- Connects a ball nut to the transfer carriage it drives.
- Datum: x = 0 at the rail's centreline, y = 0 at the carriage's end, z = 0 at its top face.
- Carriage: flat top, edge at x = 32. M8 threads at (-18, 8), (18, 8) and (0, 30). It is 16 mm thick; under the foot it has sunk screws in 10 mm counterbores at (-16, 28) and (16, 28).
- Ball nut: axis along y at x = 85, z = 4; body 46.98 mm diameter, entering from y = 0; flange 74 mm with four 6.6 mm holes on a 60 mm circle, 30° above and below the horizontal.
- A fixed cover runs over the screw. Its inner flange, at x = 38 to 40, comes down to z = 38; its outer leg is at x = 130. The deck is at z = -46.
- Force along y: 540 N steady, 1,600 N peak, both ways, at up to 1 m/s.
- One per machine, 12 a year.

The nut's seat must be square to the screw and at a set height over the carriage, or the screw binds. I mill it from one block of mild steel; a welded bracket would need the same machining afterwards.

A foot 20 mm thick lies on the carriage. Beyond the carriage's edge it grows into a head 62 mm high, from z = -27 to 35, which passes 3 mm under the cover's flange. The 47 mm bore leaves 7.5 mm of steel above and below the nut.

It is 40 mm long in y. At the neck the peak force bends it with 1,600 N × 47 mm = 75 N·m, and the 20 × 40 mm section sees 14 MPa. Stiffness is what that length buys. The two inner corners at the neck have 6 mm radii.

Three 9 mm holes in a triangle take the foot's M8 screws; four M6 threads take the nut.

Two 6 mm dowels, at (0, 8) and (26, 33), hold the foot against twisting. The screws' friction alone is too little at the peak force. 1,600 N × 85 mm = 136 N·m, together with the push itself, puts 3.2 kN on the worst screw; an M8 of class 8.8, tightened to 17 kN, holds 2.6 kN at a friction of 0.15. Without dowels the foot could slip in its holes and skew the nut. Their holes are drilled and reamed through the foot and 12 mm into the carriage once the nut runs freely on the screw; I ask the carriage's designer to show its two holes as made then, not before. The dowels carry 3.8 kN at most, or 135 MPa in shear.

The model, in FreeCAD:

```python
"""Nut dog. The brief's datum lies at x = 165, y = 1400, z = 46 here."""

import math

import FreeCAD as App
import Part
from FreeCAD import Vector

Y = Vector(0, 1, 0)
Z = Vector(0, 0, 1)
CLEAR = {3: 3.4, 4: 4.5, 5: 5.5, 6: 6.6, 8: 9, 10: 11, 12: 13.5, 16: 17.5}


def ring(d, count, start=0):
    turns = [math.radians(start + 360 * k / count) for k in range(count)]
    return [(d / 2 * math.cos(a), d / 2 * math.sin(a)) for a in turns]


def drill(shape, d, starts, way, depth):
    return shape.cut([Part.makeCylinder(d / 2, depth, Vector(*start), way) for start in starts])


WAY_X = 165
RUNNER_H = 30
CARRIAGE_Y = (1400, 2070)
CARRIAGE_TOP = RUNNER_H + 16
LEAD_X = 250
LEAD_Z = 50
LEAD_NUT_HOLES = [point for start in (-30, 30) for point in ring(60, 2, start)]
DOG_L = 40
DOG_SCREWS = [(WAY_X + x, CARRIAGE_Y[0] + y, CARRIAGE_TOP) for x, y in ((-18, 8), (18, 8), (0, 30))]
DOG_DOWELS = [(WAY_X + x, CARRIAGE_Y[0] + y, CARRIAGE_TOP) for x, y in ((0, 8), (26, 33))]  # drilled and reamed with the carriage, at assembly

y0, heel = CARRIAGE_Y[0], WAY_X + 38
foot_top = CARRIAGE_TOP + 20
r = 6
mid = r * (1 - math.sqrt(0.5))  # from the sharp corner to the middle of its arc, along x and z

block = Part.makePolygon([
    Vector(heel, y0, CARRIAGE_TOP - r),
    Vector(heel, y0, LEAD_Z - 31),
    Vector(LEAD_X + 40, y0, LEAD_Z - 31),
    Vector(LEAD_X + 40, y0, LEAD_Z + 31),
    Vector(heel, y0, LEAD_Z + 31),
    Vector(heel, y0, foot_top + r),
])
upper_arc = Part.Arc(
    Vector(heel, y0, foot_top + r),
    Vector(heel - mid, y0, foot_top + mid),
    Vector(heel - r, y0, foot_top),
).toShape()
foot = Part.makePolygon([
    Vector(heel - r, y0, foot_top),
    Vector(WAY_X - 28, y0, foot_top),
    Vector(WAY_X - 28, y0, CARRIAGE_TOP),
    Vector(heel - r, y0, CARRIAGE_TOP),
])
lower_arc = Part.Arc(
    Vector(heel - r, y0, CARRIAGE_TOP),
    Vector(heel - mid, y0, CARRIAGE_TOP - mid),
    Vector(heel, y0, CARRIAGE_TOP - r),
).toShape()

profile = Part.Wire(block.Edges + [upper_arc] + foot.Edges + [lower_arc])
dog = Part.Face(profile).extrude(Y * DOG_L)
dog = drill(dog, 47, [(LEAD_X, y0, LEAD_Z)], Y, DOG_L)
dog = drill(dog, 6, [(LEAD_X + u, y0, LEAD_Z + v) for u, v in LEAD_NUT_HOLES], Y, 18)
dog = drill(dog, CLEAR[8], DOG_SCREWS, Z, 20)
dog = drill(dog, 6, DOG_DOWELS, Z, 20)

result = dog
Part.show(result)
```
